The knee of an unpowered walking frame swings 122° at every deep step, on two dry PTFE-lined bushes of 12 mm bore. Design the shaft they run on, 600 a year. Measure outward from the inner cover's face. The cover has a 12.02 mm bore, 4.2 mm deep, and an M4×12 countersunk screw comes through its floor. The floor is only 1.8 mm thick, so the cone of the screw's head reaches 0.7 mm into the shaft's end. The bushes, flanges included, fill the space from 0 to 18.8 mm. There the housing's cheek begins; its boss is bored 12.47 mm and ends at 24.5 mm, where the bore has a 0.3 mm chamfer, with 2 mm of room beyond under a cap.

Held at cover and boss, the shaft takes a sideways moment of about 38 N·m. It must not turn when the screw is tightened, and must stay in the housing when a dealer opens the knee. Rain and mud reach the joint.

Lined bushes need a hard, smooth journal, and mud calls for stainless. So the shaft is turned from 420, hardened, and ground on its 12 mm journal and its seat in one chucking, which keeps the two in line.

The seat is 12.5 mm, pressed into the 12.47 mm boss over about 5 mm. That press fit holds the shaft against the screw's torque and keeps it in place with the cover off. Because the seat is larger than the journal, the journal passes through the bore without being scraped. A head 16 mm across and 1.2 mm thick sets the depth and fits under the cap.

The inner end has an M4 thread for the cover's screw, with a 0.8 mm chamfer that clears the cone of its head. The outer end is bored 8 mm to save weight, which leaves a modulus of 136 mm³. With the moment entering near mid-span, about half of it, 19 N·m, bends the shaft: 140 MPa, low for hardened 420.

The part in build123d (millimetres):

```python
"""Knee shaft."""

from functools import cache
from math import atan2, copysign, cos, radians, tan
from build123d import *

SCREW_D = 4
TAP_DRILL = 3.3
THIGH_RIM = 8.5
STOP_TOP = 27
STOP_GAP = 0.3
KNEE_BUSH = (12, 9, 20)
DOME_BOSS = (30, 33)
SHAFT_SEAT = 12.5
SHAFT_HEAD = (16, 1.2)
SHAFT_SPIGOT = 4.2
SHAFT_HOLLOW = (8, 16)
SHAFT_THREAD = (11.5, 14)
TOP = Plane.XY
REAR = Plane.XZ
CUT = Mode.SUBTRACT


def outline(corners, inset=0.0):
    """A face through corners (u, v) or (u, v, radius), moved in by inset."""
    points = [Vector(*c[:2]) for c in corners]
    if sum(a.cross(b).Z for a, b in zip(points, points[1:] + points[:1])) < 0:
        return outline(corners[::-1], inset)
    marks = []
    for k, (p, corner) in enumerate(zip(points, corners)):
        a, b = (p - points[k - 1]).normalized(), (points[(k + 1) % len(points)] - p).normalized()
        turn = atan2(a.cross(b).Z, a.dot(b))
        inward = Vector(-a.Y - b.Y, a.X + b.X).normalized()
        p = p + inward * (inset / cos(turn / 2))
        r = corner[2] - copysign(1, turn) * inset if len(corner) > 2 and corner[2] and abs(turn) > 1e-6 else 0
        back = r * tan(abs(turn) / 2)
        marks.append((p - a * back, p + inward * copysign(r / cos(turn / 2) - r, turn), p + b * back))
    edges = []
    for (start, middle, end), following in zip(marks, marks[1:] + marks[:1]):
        if (end - start).length > 1e-6:
            edges.append(Edge.make_three_point_arc(start, middle, end))
        if (following[0] - end).length > 1e-6:
            edges.append(Edge.make_line(end, following[0]))
    return Face(Wire(edges))


def spin(profile, plane=TOP, at=(0, 0), mode=Mode.ADD):
    """Revolves a profile of (radius, height) about the plane's normal through at, which may be a list of places."""
    solid = Solid.revolve(REAR * outline(profile), 360, Axis.Z)
    add([plane * Pos(place) * solid for place in (at if isinstance(at, list) else [at])], mode=mode)


def hole(plane, at, d, start, end, lead=0.0, draft=0.0, point=False):
    """A hole with a lead-in chamfer at start; a blind drilled one ends in the drill's point."""
    way, r = copysign(1, end - start), d / 2
    mouth = [(r + lead, start), (r, start + way * lead)] if lead else [(r, start)]
    spin([(0, start), *mouth, (r - abs(end - start) * tan(radians(draft)), end), (0, end + way * r * tan(radians(20)) * point)], plane, at, CUT)


THRUST_FACES = (THIGH_RIM, STOP_TOP + STOP_GAP)  # the bushes' flanges run on the knee cover and on the housing's cheek


def shaft_profile(stock=0.0):
    r, seat, head, start, step, top = KNEE_BUSH[0] / 2 + stock, SHAFT_SEAT / 2 + stock, SHAFT_HEAD[0] / 2, THRUST_FACES[0] - SHAFT_SPIGOT, THRUST_FACES[1], DOME_BOSS[1]
    return [(r - 0.3 - stock, start), (r, start + 0.3 + stock), (r, step), (seat, step + 0.3), (seat, top), (head, top), (head, top + SHAFT_HEAD[1])]


@cache
def make_knee_shaft():
    """Hardened and ground for the bushes, and pressed 5.1 deep into the cheek: it can't turn with its screw, and stays there when the knee is opened.
    z runs outward, and the inner cover's face, from which the brief measures, lies at z = 8.5."""
    with BuildPart() as p:
        profile = shaft_profile()
        spin([(0, profile[0][1]), *profile, (0, profile[-1][1])])
        hole(TOP, (0, 0), SCREW_D, profile[0][1], profile[0][1] + SHAFT_THREAD[0], 0.8)
        hole(TOP, (0, 0), TAP_DRILL, *(profile[0][1] + z for z in SHAFT_THREAD), point=True)
        hole(TOP, (0, 0), SHAFT_HOLLOW[0], profile[-1][1], profile[-1][1] - SHAFT_HOLLOW[1], point=True)
    return p.part


result = make_knee_shaft()
```
